On a soldering iron's head, the needle that guides the solder wire hangs from a small swinging shelf. This part carries the shelf from the iron's block. Datum: the iron's axis, z = 0 at its tip.
- Block: side face at x -12, with M3 threads at y 2.5, z 104 and 112; the face is complete above z 100
- Shelf: its top lies at z 74.5 and it pivots on an M3 screw that comes up at x -18.5, y 0
- Hot sleeve: 10.3 mm radius round the axis up to z 83; a heater clamp reaches x -11.5 up to z 99.5
- A boss on the shelf begins at x -26 and needs room to swing
- Load: 10 N at the tip, in any direction
- Make 300 a year

The arm has to drop past the heater clamp and then offer a seat outside the sleeve, so it is L-shaped. It is milled from the side in 6061-T6, and the holes are drilled and tapped in a jig.

The leg is 12 mm wide and 3 mm thick, flat against the block at x -12. That keeps it 0.5 mm off the clamp and 1.7 mm off the sleeve. Pulled away from the block, it bends most at the lower screw, where the countersink leaves 5.3 mm of width at the surface: at most 10 x 104 / (5.3 x 3² / 6) = 131 MPa, about half of what 6061-T6 bears.

The foot is 10 mm wide and 9.5 mm high, enough for an M3 thread 6 mm deep. It ends at x -22, which leaves 4 mm before the shelf's boss. A 3.5 mm fillet joins leg and foot.

Two countersunk M3 screws hold the leg, so no heads stand out beside the needle's adjusters.

The part in CadQuery (millimetres):

```python
"""Needle arm."""

import cadquery as cq

PITCH = {2.5: 0.45, 3: 0.5, 4: 0.7, 5: 0.8, 6: 1, 8: 1.25}
CLEAR = {2.5: 2.9, 3: 3.4, 4: 4.5, 5: 5.5, 6: 6.6, 8: 9}

BODY_X = (-12, 14)
ARM_FACE, ARM_FOOT, ARM_SCREWS = -15, (-22, 84), [(2.5, 104), (2.5, 112)]
SHELF_Z = (69.5, 74.5)
SHELF_SCREW = (-18.5, 0)


def tap(m, depth):
    """A blind tapped hole from the origin up along z, ending in the drill's point."""
    core, end = m - PITCH[m], depth + 2 * PITCH[m]
    return (
        cq.Workplane("XZ")
        .polyline([(0, 0), (m / 2, 0), (m / 2, depth), (core / 2, depth), (core / 2, end), (0, end + 0.18 * core)])
        .close()
        .revolve(360, (0, 0), (0, 1))
    )


top = ARM_SCREWS[1][1] + 4.5
arm = (
    cq.Workplane("XZ", origin=(0, 7, 0))
    .polyline([
        (BODY_X[0], top),
        (ARM_FACE, top),
        (ARM_FACE, ARM_FOOT[1]),
        ARM_FOOT,
        (ARM_FOOT[0], SHELF_Z[1]),
        (BODY_X[0], SHELF_Z[1]),
    ])
    .close()
    .extrude(12)
)
arm = arm.edges(cq.selectors.NearestToPointSelector((ARM_FACE, 1, ARM_FOOT[1]))).fillet(3.5)
arm = arm.edges(cq.selectors.NearestToPointSelector((ARM_FOOT[0], 1, ARM_FOOT[1]))).fillet(1)
arm = arm.cut(tap(3, 6).translate((*SHELF_SCREW, SHELF_Z[1])))

# Clearance holes, countersunk for ISO 10642
arm = (
    arm.copyWorkplane(cq.Workplane("ZY", origin=(ARM_FACE, 0, 0)))
    .pushPoints([(z, y) for y, z in ARM_SCREWS])
    .cskHole(CLEAR[3], 2.24 * 3, 90)
)

result = arm
```
